The base carries a switch's hand lever on a cabinet's front plate and stops it at both ends of its swing.

Use the plate's front face and the midpoint between its two 9 mm holes, which are 102 mm apart vertically. M8 × 25 hexagon bolts go in from the front; nobody can hold their heads as the nuts are tightened. Between the holes is a window 24 mm wide, from 5 mm above the midpoint to 42 mm below it.

The lever's pivot pin, 5.9 mm, lies 20 mm in front of the plate at the midpoint. The lever is 12 mm thick, with a sector of 39 mm radius whose flats must be stopped 8 mm from the plate. A link 20 mm wide straddles it and comes through the window. Their joint is a loose 6 × 21.7 mm pin, 28 mm in front of the pivot and 2 mm below it at ON; once in, it must not escape. The hand pulls 180 N at 175 mm. We need 20,000 a year.

Lever and link both swing inside the base, so it is a hollow shell, open at the back, with two cheeks and a 14 mm slot between them for the lever. Injection-moulded PA6-GF30 gives this in one piece with 3 mm walls.

The foot is 30 × 130 mm and 14 mm high. Hexagon pockets, 13.4 mm across flats, keep the bolt heads from turning. The 11 mm holes take steel sleeves, so the plastic does not creep under the bolts.

Two ledges, 10 mm wide and 8 mm high, stop the lever. The 180 N pull brings about 180 × 175 / 30 = 1 kN onto one of them, and they are tied to the bolt bosses.

One cheek has an extra 6.5 mm hole, 5 mm in front of the link pin's working position. With the lever drawn forward the pin goes in; once the lever is back on its pivot, the cheeks shut it in.

The model, in build123d:

```python
"""Lever base."""

from math import cos, radians, sin, tan
from build123d import *

DRAFT, DEEP_DRAFT = 0.5, 1
PLAY = 0.2
LOADING_SHIFT = 5
PIN_D = 6
PIN_HOLE = 6.1
SECTOR_R = 39
THROW, THROW_ON, STOP_AT = 28, 184, 12  # link pin and stops inside the cheeks
BASE_W, BASE_H, PAD_T, BASE_WALL = 30, 130, 14, 3
CHEEK_R, CHEEK_GAP, PIVOT_H = 44, 14, 20
BOLT_AT = 51
BOLT_SEAT = 8
BOLT_AF = 13
SLEEVE_D = 11  # steel sleeves take the bolts' clamping force
LEDGE_W, LEDGE_FROM, LEDGE_GROOVE = 10, 20, 4.5
UP = (Align.CENTER, Align.CENTER, Align.MIN)


def polar(radius, angle):
    return Vector(radius * cos(radians(angle)), radius * sin(radians(angle)))


def drafted(sketch, depth, mode=Mode.ADD, angle=DRAFT):
    """Extrudes a BuildSketch so that it narrows with depth, up or down."""
    for face in sketch.sketch_local.faces():
        prism = Solid.extrude_taper(face, (0, 0, abs(depth)), angle)
        add(sketch.workplanes[0] * (prism if depth > 0 else prism.mirror()), mode=mode)


def base_form(inset):
    """The lever base's outside, or with an inset its hollow. Its back is z = 0, its length y."""
    radius, pad = CHEEK_R - inset, PAD_T - inset
    flank = polar(radius, 3)
    foot = flank.X + (PIVOT_H + flank.Y) * tan(radians(3))
    with BuildPart(mode=Mode.PRIVATE) as part:
        with BuildSketch():
            RectangleRounded(BASE_W - 2 * inset, BASE_H - 2 * inset, 5 - inset)
        extrude(amount=PIVOT_H + CHEEK_R + 1, taper=DEEP_DRAFT)
        with BuildSketch(Plane.YZ):
            with BuildLine():
                ends = [(way * flank.X, PIVOT_H + flank.Y) for way in (1, -1)]
                ThreePointArc(ends[0], (0, PIVOT_H + radius), ends[1])
                Polyline(ends[1], (-foot, 0), (foot, 0), ends[0])
            make_face()
            Rectangle(2 * BASE_H, 2 * pad)
        extrude(amount=BASE_W, both=True, mode=Mode.INTERSECT)
    return part.part


def base_pin_holes():
    """(y, z, side, diameter) of the pivot's holes, and of one in the +x cheek only, off the link pin's path, to load it"""
    throw = polar(THROW, THROW_ON)
    return [(0, PIVOT_H, -1, PIN_HOLE), (0, PIVOT_H, 1, PIN_HOLE), (throw.Y, PIVOT_H - throw.X + LOADING_SHIFT, 1, PIN_D + 0.5)]


bolts = ((0, BOLT_AT), (0, -BOLT_AT))
with BuildPart() as part:
    add(base_form(0))
    add(base_form(BASE_WALL), mode=Mode.SUBTRACT)
    with BuildSketch(Plane.XY.offset(PIVOT_H + CHEEK_R)) as slot:
        Rectangle(CHEEK_GAP, BASE_H)
    drafted(slot, PAD_T - PIVOT_H - CHEEK_R, Mode.SUBTRACT)
    with BuildSketch(Plane.XY.offset(PAD_T - BASE_WALL)) as bosses:
        with Locations(*bolts):
            RegularPolygon(BOLT_AF / 2 + 2.5, 6, major_radius=False, rotation=30)
        with GridLocations(0, BASE_H - 8, 1, 2):  # ties to the end walls
            Rectangle(BASE_WALL, 4)
        with GridLocations(0, SECTOR_R + BOLT_AT, 1, 2):  # and to the ledges
            Rectangle(LEDGE_W + 1, BOLT_AT - SECTOR_R)
    drafted(bosses, BASE_WALL - PAD_T)
    with BuildSketch() as ledges:
        with GridLocations(0, LEDGE_FROM + BOLT_AT, 1, 2):
            Rectangle(LEDGE_W, BOLT_AT - LEDGE_FROM)
    drafted(ledges, PIVOT_H - STOP_AT)
    with BuildSketch() as coring:
        ledge_to = BOLT_AT - SLEEVE_D / 2
        with GridLocations(0, LEDGE_FROM + ledge_to, 1, 2):
            Rectangle(BASE_WALL, ledge_to - LEDGE_FROM - 2 * BASE_WALL)
    drafted(coring, LEDGE_GROOVE, Mode.SUBTRACT, DEEP_DRAFT)
    with BuildSketch(Plane.XY.offset(PAD_T)) as pockets:
        with Locations(*bolts):
            RegularPolygon(BOLT_AF / 2 + PLAY, 6, major_radius=False, rotation=30)
    drafted(pockets, BOLT_SEAT - PAD_T, Mode.SUBTRACT)
    with Locations(*bolts):
        Hole(SLEEVE_D / 2)
    with Locations((0, 0, PAD_T)), GridLocations(BASE_W - 10, BASE_H - 10, 2, 2):  # a shallow round mark in each corner
        Cylinder(2, 0.4, mode=Mode.SUBTRACT)
    for y, z, side, diameter in base_pin_holes():
        with Locations(Location((0, y, z), (0, side * 90, 0))):
            Cylinder(diameter / 2, BASE_W, align=UP, mode=Mode.SUBTRACT)

result = part.part
```
